We need a seat for each foot of a machine deck, on top of a welded base of steel tube. The tube is 40 wide with a 5 mm wall, and its outside corners have a radius of 5. Take its top face as zero.

A round pillar stands on the seat at height 3, on the tube's centreline. Its foot is 25 across, with a central spigot of 12 diameter and 1.8 length pointing down. Its head has the same spigot, which sits in a 12.1 hole of the deck; one deck joins all eight pillars. An M6 screw comes up through a 6.6 hole in the tube wall and pulls the pillar down.

One pillar may carry 1,200 N: the machine's full 1,000 N push plus a share of the deck. Welding can pull the tubes about 1 mm out of line, yet all eight seats of a base must end in one plane. The base is painted and stands indoors. We need 2,400 seats a year.

The seat must come level after the base has distorted, so it starts too thick and is finished in place. I saw 30 mm squares from S235 flat bar 5 thick and weld them to the tube. The width just fills the flat between the tube's rounded corners, so the welds run along the two edges that cross the tube. With the base welded, all eight are milled in one setting to a height of 3. The 2 mm allowance covers the 1 mm of distortion.

A 12.1 hole through the middle locates the 12 mm spigot and lets the M6 screw pass. The spigots have only 0.1 of play and welding moves the tubes by more, so this hole and the tube's 6.6 hole are cut after welding, in the setting that mills the tops. The spigot enters 1.8 of the 3 mm depth, so the pillar's shoulder lands before its spigot touches the tube. Where a tube stands 1 high, the seat ends 2 thick and the spigot still clears by 0.2.

The 25 mm foot bears on about 350 mm² round the hole: 1,200 / 350 = 3.4 MPa from the load. The M6 screw, tightened to 10 N m, adds a pull of about 8,300 N: (1,200 + 8,300) / 350 = 27 MPa in all, far below the 235 MPa at which this steel yields. The milled face and the hole are masked when the base is painted, since paint would spoil the plane and fill the spigot's play.

The part in build123d (millimetres):

```python
"""Pillar pad, as milled. Here z = 0 is its top face; the tube's top face lies at z = -3."""

import math
from build123d import *

PAD_W = 30
PAD_H = 3
PILLAR_SPIGOT = 12
DOWN = (0, 0, -1)
SIDES = (-1, 1)
CUT = Mode.SUBTRACT
FROM_BASE = (Align.CENTER, Align.CENTER, Align.MIN)


def both(half, *middles):
    return [m + s * half for m in middles or [0] for s in SIDES]


def spot(axis, at, u, v):
    return Vector({"x": (at, u, v), "y": (u, at, v), "z": (u, v, at)}[axis])


def outline(axis, at, corners):
    """A closed sketch square to an axis, through corners (u, v) or (u, v, radius)."""
    points = [spot(axis, at, *c[:2]) for c in corners]
    runs = []
    for k, (corner, p) in enumerate(zip(corners, points)):
        if len(corner) > 2 and corner[2]:
            a, b = (points[k - 1] - p).normalized(), (points[(k + 1) % len(points)] - p).normalized()
            half = math.radians(a.get_angle(b)) / 2
            reach = corner[2] / math.tan(half)
            runs.append((p + a * reach, p + (a + b).normalized() * corner[2] * (1 / math.sin(half) - 1), p + b * reach))
        else:
            runs.append((p,))
    edges = []
    for run, following in zip(runs, runs[1:] + runs[:1]):
        if len(run) == 3:
            edges.append(Edge.make_three_point_arc(*run))
        if (following[0] - run[-1]).length > 1e-6:
            edges.append(Edge.make_line(run[-1], following[0]))
    return Face(Wire(edges))


def slab(axis, span, corners, mode=Mode.ADD):
    """Extrudes a sketch along an axis, over a span."""
    extrude(outline(axis, min(span), corners), abs(span[1] - span[0]), dir=spot(axis, 1, 0, 0), mode=mode)


def rect(us, vs, r=0):
    return [(us[0], vs[0], r), (us[1], vs[0], r), (us[1], vs[1], r), (us[0], vs[1], r)]


def block(xs, ys, zs, mode=Mode.ADD):
    slab("z", zs, rect(xs, ys), mode)


def rounds(d, points, way, length, mode=Mode.ADD):
    with Locations(*[Plane(p, z_dir=way) for p in points]):
        Cylinder(d / 2, length, align=FROM_BASE, mode=mode)


def holes(d, points, way, depth):
    rounds(d, points, way, depth, CUT)


with BuildPart() as p:
    block(both(PAD_W / 2), both(PAD_W / 2), (-PAD_H, 0))
    holes(PILLAR_SPIGOT + 0.1, [(0, 0, 0)], DOWN, PAD_H)

result = p.part
```
